Current cables and an air hose run from the floor to a spray gun on a robot arm. They must hang well to one side of the arm, on a cord from a bar across the top of its elbow.

The bar lies level and crosswise. It rests on two steel feet, each 52 mm wide and centred 46 mm to either side of the arm's middle. The cord hangs 332 mm from the middle. Users may move it to the other side, so both ends must serve.

At each end an upright pin, 10 mm thick and 70 mm long, keeps the cord from slipping off. Hoses and jerks together pull with 150 N. The elbow carries the bar wherever it goes, so weight matters. The air is full of metal dust. One per robot, 200 a year.

The bar overhangs its feet by a long way, so it should be stiff and light. A steel pipe of 26.9 × 2.6 mm does this and can be welded to the feet and pins, then painted with them.

The outer edge of a foot is 72 mm from the middle, so the cord pulls on a lever of 260 mm: 150 × 260 = 39 N m. With a section modulus of 1,100 mm³ that is 35 MPa, and the end sinks about 0.3 mm.

At 700 mm long, the bar ends 18 mm outside the cord. The pins stand in that margin, in 10.2 mm holes 10 mm from each end, where bending has died away, so the holes cost no strength. They go through both walls, so a pin is held at two places and still stands 43 mm above the bar. Both ends are alike, and sawing and two drillings finish the part.

CAD program (build123d, mm):

```python
"""Top hose bar."""

import math
from collections import namedtuple
from build123d import *

CUT = Mode.SUBTRACT


def up(z, x=0, y=0):
    return Plane((x, y, z), (1, 0, 0), (0, 0, 1))


def left(y, x=0, z=0):
    return Plane((x, y, z), (1, 0, 0), (0, 1, 0))


def outline(points):
    """A face through points (x, y) or (x, y, corner radius)."""
    spots, runs = [Vector(p[0], p[1]) for p in points], []
    for k, p in enumerate(points):
        here = spots[k]
        if len(p) < 3 or not p[2]:
            runs.append([here])
            continue
        a, b = (spots[k - 1] - here).normalized(), (spots[(k + 1) % len(spots)] - here).normalized()
        half = math.radians(a.get_angle(b)) / 2
        leg = p[2] / math.tan(half)
        runs.append([here + a * leg, here + (a + b).normalized() * (p[2] / math.sin(half) - p[2]), here + b * leg])
    edges = []
    for run, following in zip(runs, runs[1:] + runs[:1]):
        if len(run) == 3:
            edges.append(Edge.make_three_point_arc(*run))
        if (run[-1] - following[0]).length > 1e-6:
            edges.append(Edge.make_line(run[-1], following[0]))
    face = Face(Wire(edges))
    return face if face.normal_at().Z > 0 else -face


def disc(d, x=0, y=0):
    return Face(Wire.make_circle(d / 2, up(0, x, y)))


def prism(sketch, plane, height, draft=0.0, edge=0.0):
    """The sketch raised from the plane (sunk, if height is negative), with draft and a rounded far edge."""
    face, way = plane * sketch, plane.z_dir * height
    if draft:
        solid = Solid.extrude_taper(face if height > 0 else -face, way, draft)
    else:
        solid = Solid.extrude(face, way)
    if edge:
        solid = solid.fillet(edge, solid.faces().sort_by(Axis(plane.origin, way))[-1].edges())
    return solid


def pad(sketch, plane, height, draft=0.0, edge=0.0, mode=Mode.ADD):
    if draft or edge:
        add(prism(sketch, plane, height, draft, edge), mode=mode)
    else:
        extrude(plane * sketch, height, dir=plane.z_dir, mode=mode)


def half_section(profile, plane):
    """The profile (diameter, height[, corner radius]) drawn beside the plane's normal."""
    return Plane(plane.origin, plane.x_dir, -plane.y_dir) * outline([(p[0] / 2, *p[1:]) for p in profile])


def turned(profile, plane=Plane.XY, mode=Mode.ADD):
    revolve(half_section(profile, plane), Axis(plane.origin, plane.z_dir), mode=mode)


def round_body(profile, plane=Plane.XY):
    return Solid.revolve(half_section(profile, plane), 360, Axis(plane.origin, plane.z_dir))


def ring(outside, inside, z0, z1):
    return [(inside, z0), (outside, z0), (outside, z1), (inside, z1)]


def one(builder):
    """The finished piece, as a single solid."""
    (solid,) = builder.part.solids()
    return solid


POINT = 0.5 / math.tan(math.radians(70))    # height of a 140 degree drill point, in diameters
JIG_POINT = 0.5 / math.tan(math.radians(59))
STOCK = 3                                   # machining stock on castings
Holes = namedtuple("Holes", "plane spots d depth thread length sink over reamed point", defaults=(0, 0, 0, 0, False, POINT))
Seat = namedtuple("Seat", "plane d depth cored over lead", defaults=(0, 0, 0, 0))
Flat = namedtuple("Flat", "plane sketch over walls", defaults=(STOCK, False))
Spigot = namedtuple("Spigot", "plane d height outside lead", defaults=(0.6,))


def pilot_drill(h):
    return round(h.d - (0.5 if h.d > 13 else 0.2), 1) if h.reamed else h.d


def drill_profile(h):
    drill = pilot_drill(h)
    depth = h.depth + 2 * h.reamed
    steps = [(h.sink, h.over + 1), (h.sink, 0)] if h.sink else []
    top = 0 if h.sink else h.over
    if not drill:
        return [(0, steps[0][1]), *steps, (0, 0)]
    if h.thread:
        steps += [(h.thread, top), (h.thread, -h.length), (drill, -h.length)]
    elif h.reamed:
        end = depth - 0.1 if h.point == JIG_POINT else h.depth      # in the jig the reamer follows the drill down
        steps += [(h.d, top), (h.d, -end), (drill, -end)]
    else:
        steps += [(drill, top)]
    return [(0, steps[0][1]), *steps, (drill, -depth), (0, -depth - h.point * drill)]


def machine(*features):
    """Cuts faces, seats and holes, in the order given."""
    for f in features:
        if isinstance(f, Holes):
            tool = round_body(drill_profile(f))
            add([f.plane.location * Pos(*spot) * tool for spot in f.spots], mode=CUT)
        elif isinstance(f, Seat):
            mouth = [(f.d + 2 * f.lead, f.over), (f.d + 2 * f.lead, 0), (f.d, -f.lead)] if f.lead else [(f.d, f.over)]
            turned([(0, f.over), *mouth, (f.d, -f.depth), (0, -f.depth)], f.plane, CUT)
        elif isinstance(f, Flat):
            pad(f.sketch, f.plane, f.over + 0.5, mode=CUT)
        elif isinstance(f, Spigot):
            turned([(f.d, 0), (f.outside, 0), (f.outside, f.height + 1), (f.d - 2 * f.lead, f.height + 1), (f.d - 2 * f.lead, f.height), (f.d, f.height - f.lead)], f.plane, CUT)
        else:
            turned(ring(f.d, 0, 0, BACK_CUTTER), f.plane, CUT)


BACK_CUTTER = 5     # width of the back-facing cutter
BAR = 26.9
BAR_WALL = 2.6
TOP_BAR_LENGTH = 700
BAR_PIN = 10
BAR_PIN_IN = 10


def pin_holes(length, ends):
    return Holes(up(BAR / 2), [(0, end * (length / 2 - BAR_PIN_IN)) for end in ends], BAR_PIN + 0.2, BAR + 1)


TOP_BAR_HOLES = pin_holes(TOP_BAR_LENGTH, (-1, 1))

with BuildPart() as p:
    pad(disc(BAR) - disc(BAR - 2 * BAR_WALL), left(-TOP_BAR_LENGTH / 2), TOP_BAR_LENGTH)
    machine(TOP_BAR_HOLES)

result = one(p)
```
